A slim post on a rover carries a solar panel and needs a sideways hold part of the way up. Next to it runs a level deck rail. Both are acrylic bars, 5 mm square, and the gap between their facing sides is 16.9 mm. The rail's side spans heights of 99 to 104 mm above the floor. The post is fixed at its foot, at 76 mm, and a hand may push the panel sideways with 5 N at 184 mm. Design the piece that joins post and rail, for ten rovers a year.

If the post's foot gives like a hinge, 5 N x 108 mm must be held 25 mm up, which takes about 22 N. A stiff foot raises that to about 30 N, as push or pull along the piece. It needs two good end joints, which must also bear some bending as the post leans.

A plain strip does that: 16.9 mm long and 3 x 3 mm in section, with square ends. On 9 mm² the load is 3.3 MPa. The push also bends the post with 5 N x 83 mm = 415 N mm at the strip, whose stiff end takes up to a fifth of that, about 85 N mm. On a section modulus of 4.5 mm³ this adds 19 MPa, so the joint's edge sees up to about 22 MPa. Acrylic breaks at about 70 MPa, but a solvent-cemented joint may break at half that or less: the joint is the weak spot. Once the cement is hard, hold the first rover down by its body, as it would tip at about 3 N, and push its panel with 5 N both ways before more are built. With the same material as its neighbours, the cement welds all three together.

At 3 mm it also stays within the 5 mm faces, with a margin round it for placing by hand. It is laser-cut from 3 mm sheet, which holds the length that sets the post upright.

The part in FreeCAD (millimetres):

```python
"""Post tie. x runs from the rail's side to the post; z = 0 is the tie's underside, 99.5 mm above the floor."""

import FreeCAD as App
import Part
from FreeCAD import Vector

CASE_T = 18.8
BANK_W = 68
PAD = (26, 16, 3)  # spacer between the rover's body and a wheel motor's gear case: long, high and thick
CASE_X = BANK_W / 2 + PAD[2]
BAR = 5  # square acrylic bar
DECK_RAIL_X = 24.5
POST_X = CASE_X + CASE_T / 2
STRIP_T = 3

long = POST_X - DECK_RAIL_X - BAR
wide = STRIP_T
thick = STRIP_T

strip = Part.makeBox(long, wide, thick, Vector(0, -wide / 2, 0))

result = strip
Part.show(result)
```
